A hollow output shaft for a gear reducer, turning at 28 rpm in oil. It carries a bronze tooth rim and drives the customer's shaft.

Positions in mm from the mid-plane, the same on both sides:

- Customer's shaft: 18 across, 6 x 6 key, entering from either end. The hub's ends lie at 39.
- Bearings 30 x 55 x 13, from 16.5 to 29.5. Their inner rings are 38 across outside.
- Lip seals for a 30 shaft, from 31.5 to 38.5.
- Tooth rim: 12 wide, centred. Its bronze needs everything outside a radius of 25, and it must never slip or creep sideways.
- Torque: 40 N m, either direction.
- Radial load: 2,000 N at one end face.

Volume: 30,000 a year.

The hub needs stiffness and a good bearing surface, not bronze, so I sand-cast it in GJL-300 iron. It is then turned and broached, and its journals and seal lands are ground.

A crown of 25 radius and 7 width stands in the middle. Eight notches of 3 mm radius are cast into its edge, so that bronze poured round it locks against turning. Being narrower than the rim, the crown also lets bronze grip both its sides.

The body beside the crown stays as cast. At the bearings it is about 35 across, so its shoulders touch only the inner rings.

The bore fits on a land 26 long at each end and is relieved to 19 between. One land takes the key: 40,000 / 9 = 4,400 N over 26 x 2.5 mm is 68 MPa. The keyway runs right through for the broach. At the bearing, 2,000 N x 16 mm gives under 20 MPa, even with the bore taken out to the keyway's floor.

CAD program (FreeCAD, mm):

```python
"""Wheel hub."""

from math import pi, radians, sqrt, tan

import FreeCAD as App
import Part
from FreeCAD import Vector

DRAFT = 1.5
BLEND = 0.8
SLOPE = tan(radians(DRAFT))
PRESS = 0.01
PLAY = 0.04
SEAL_TAPER = (1.25, 2.2)  # depth and length on shaft ends that a lip passes, DIN 3760
HUB_END = 39
OUT_BEARING = (30, 55, 13)
HUB_SHOULDER = 16.5
OUT_JOURNAL_END = HUB_SHOULDER + OUT_BEARING[2]
OUT_BORE, OUT_KEY = 18, (6, 2.8)  # keyed hub 18, DIN 6885
OUT_LAND, OUT_RELIEF = 26, 19
RIM_R = 33.5
CROWN_R, CROWN_W, CROWN_NOTCHES, NOTCH_R = 25, 7, 8, 3
HUB_R, HUB_STOCK = 19, 2


def turned(outline):
    """The solid that an outline of (radius, height) sweeps about the z axis."""
    points = [Vector(r, 0, z) for r, z in outline]
    section = Part.Face(Part.makePolygon(points + points[:1]))
    return section.revolve(Vector(0, 0, 0), Vector(0, 0, 1), 360)


def crown_outline(inset, z):
    """The notched circle with rounded corners, moved inwards by inset, at height z."""
    corner = 1.5
    notch = Vector(CROWN_R, 0, 0)
    # centre of the corner arc, which touches the rim and the notch
    to_rim, to_notch = CROWN_R - corner, NOTCH_R + corner
    x = (to_rim ** 2 + CROWN_R ** 2 - to_notch ** 2) / (2 * CROWN_R)
    centre = Vector(x, sqrt(to_rim ** 2 - x ** 2), 0)

    rim_dir = centre * (1 / to_rim)
    notch_dir = (notch - centre) * (1 / to_notch)
    on_rim = centre + rim_dir * (corner - inset)
    on_notch = centre + notch_dir * (corner - inset)
    middle = centre + (rim_dir + notch_dir).normalize() * (corner - inset)

    upper = [on_notch, middle, on_rim]
    lower = [Vector(p.x, -p.y, 0) for p in reversed(upper)]
    half_pitch = App.Rotation(Vector(0, 0, 1), 180 / CROWN_NOTCHES)
    rim_middle = half_pitch.multVec(Vector(CROWN_R - inset, 0, 0))
    pitch = lower + [Vector(CROWN_R - NOTCH_R - inset, 0, 0)] + upper + [rim_middle]

    points = []
    for i in range(CROWN_NOTCHES):
        turn = App.Rotation(Vector(0, 0, 1), 360 * i / CROWN_NOTCHES)
        points += [turn.multVec(p) + Vector(0, 0, z) for p in pitch]
    points.append(points[0])
    return Part.Wire([Part.Arc(*points[i:i + 3]).toShape() for i in range(0, len(points) - 1, 2)])


def keyway(bore, key, start, end):
    return Part.makeBox(bore / 2 + key[1], key[0], end - start, Vector(0, -key[0] / 2, start))


def hub_casting():
    """A double cone with a notched crown that the rim is cast round."""
    r, end = OUT_BEARING[0] / 2 + HUB_STOCK, HUB_END + HUB_STOCK
    top = CROWN_W / 2
    inset = top * tan(radians(2 * DRAFT))
    crown = Part.makeLoft([crown_outline(0, 0), crown_outline(inset, top)], True, True)
    crown = crown.makeFillet(BLEND, [e for e in crown.Edges if e.CenterOfMass.z > top - 0.01])

    casting = crown.fuse(Part.makeCone(r + end * SLOPE, r, end)).removeSplitter()
    at_top = [e for e in casting.Edges if abs(e.CenterOfMass.z - top) < 0.1]
    casting = casting.makeFillet(2, [max(at_top, key=lambda e: e.Length)])
    return casting.fuse(casting.mirror(Vector(0, 0, 0), Vector(0, 0, 1))).removeSplitter()


def hub_outline():
    """Seal land, journal and shoulder at one end."""
    land, journal = (OUT_BEARING[0] - PLAY) / 2, (OUT_BEARING[0] + PRESS) / 2
    return [
        (land - SEAL_TAPER[0], HUB_END),
        (land, HUB_END - SEAL_TAPER[1]),
        (land, OUT_JOURNAL_END + 1),
        (journal, OUT_JOURNAL_END),
        (journal, HUB_SHOULDER),
        (HUB_R, HUB_SHOULDER),
    ]


r, relief = OUT_BORE / 2, HUB_END - OUT_LAND
half = [(OUT_RELIEF / 2, relief), (r, relief), (r, HUB_END - 1), (r + 1, HUB_END), *hub_outline(), (RIM_R, HUB_SHOULDER)]
hub = hub_casting().common(turned(half + [(x, -z) for x, z in half[::-1]]))
hub = hub.cut(keyway(OUT_BORE, OUT_KEY, -HUB_END, HUB_END))

result = hub.removeSplitter()
Part.show(result)
```
